A floor-cleaning robot's drive axle is bolted to two hollow frame rails. Each bolt crosses its rail from side to side, and something must carry the clamping force through the hollow.

- Rail: welded steel box section, 40 mm wide, 60 mm high, 4 mm walls; the bolt crosses at mid-height.
- Bolt: M8, tightened to 16 kN. Its hexagon head, 13 mm across flats, bears on the rail's outer side without a washer.
- On the inner side lie a 2 mm shim and an 8 mm steel cheek.
- The rail must not bow in, and the joint must not settle.
- The frame is coated after welding and works above wet floors.
- 1,200 a year.

The rail's 4 mm walls can't take 16 kN across an open 32 mm gap, so a solid path from face to face has to carry it. A piece of S235 tube does that. It is sawn to 40 mm, the rail's full width, and welded into a hole in each wall, with the beads ground level with the rail, so that its ends lie flush and the bolt clamps steel on steel.

The bore is 9 mm, which gives the M8 bolt 1 mm of play for lining up. The outside is 14 mm, so the 13 mm head rests on the sleeve and not on the thin wall beside it. The sleeve's section is 90 mm², so the clamping force gives 16,000 / 90 = 177 MPa, below the steel's 235. Right under the head, whose round bearing face is only about 11.6 mm wide, the local pressure is about 375 MPa; whether the joint settles there is to be tested. Mild steel also welds to the rail without trouble and is coated with it. The faces that the bolt clamps must be masked first, though: paint under the head, the shim or the cheek would creep, and the joint would settle. Any steel left bare round them is painted once the bolt is tight.

CAD program (build123d, mm):

```python
"""Rail sleeve."""

from build123d import *

CUT = Mode.SUBTRACT
COWL_Z = 345
BOX_TOP = 1509
POLE_D = 70
POLE_WALL = 3
POLE_TOP = 1790
NOZZLE_D = 20
NOZZLE_LONG = 164
DRAIN_TUBE = (38, 3)
PLATE_Z = 310
TUBE = (40, 60, 4)
HOLE_REACH = 12


def across(axis, lo, hi):
    """The sketch plane square to an axis: (y, z) across x, (x, z) across y, (x, y) across z."""
    lo, hi = sorted((lo, hi))
    return axis.offset(lo) if isinstance(axis, Plane) else {"x": Plane.YZ.offset(lo), "y": Plane.XZ.offset(-hi), "z": Plane.XY.offset(lo)}[axis]


def rounds(axis, lo, hi, d, spots=((0, 0),), mode=Mode.ADD):
    with BuildSketch(across(axis, lo, hi)) as sketch:
        with Locations(*spots):
            Circle(d / 2)
    return extrude(sketch.sketch, abs(hi - lo), mode=mode)


def holes(axis, lo, hi, d, spots=((0, 0),)):
    return rounds(axis, lo, hi, d, spots, CUT)


def pipe(d, wall, long):
    with BuildPart() as part:
        rounds("z", 0, long, d)
        holes("z", 0, long, d - 2 * wall)
    return part.part


PIPES = {"pole": (POLE_D, POLE_WALL, POLE_TOP - BOX_TOP), "nozzle": (NOZZLE_D, 1.5, NOZZLE_LONG), "post": (20, 6, COWL_Z - PLATE_Z), "hose_stub": (38, 1.5, 40),
         "inlet_pipe": (38, 3, 390), "suction_pipe": (50, 3, 122), "drain_stub": (*DRAIN_TUBE, HOLE_REACH + 30), "rail_sleeve": (14, 2.5, TUBE[0])}

result = pipe(*PIPES['rail_sleeve'])
```
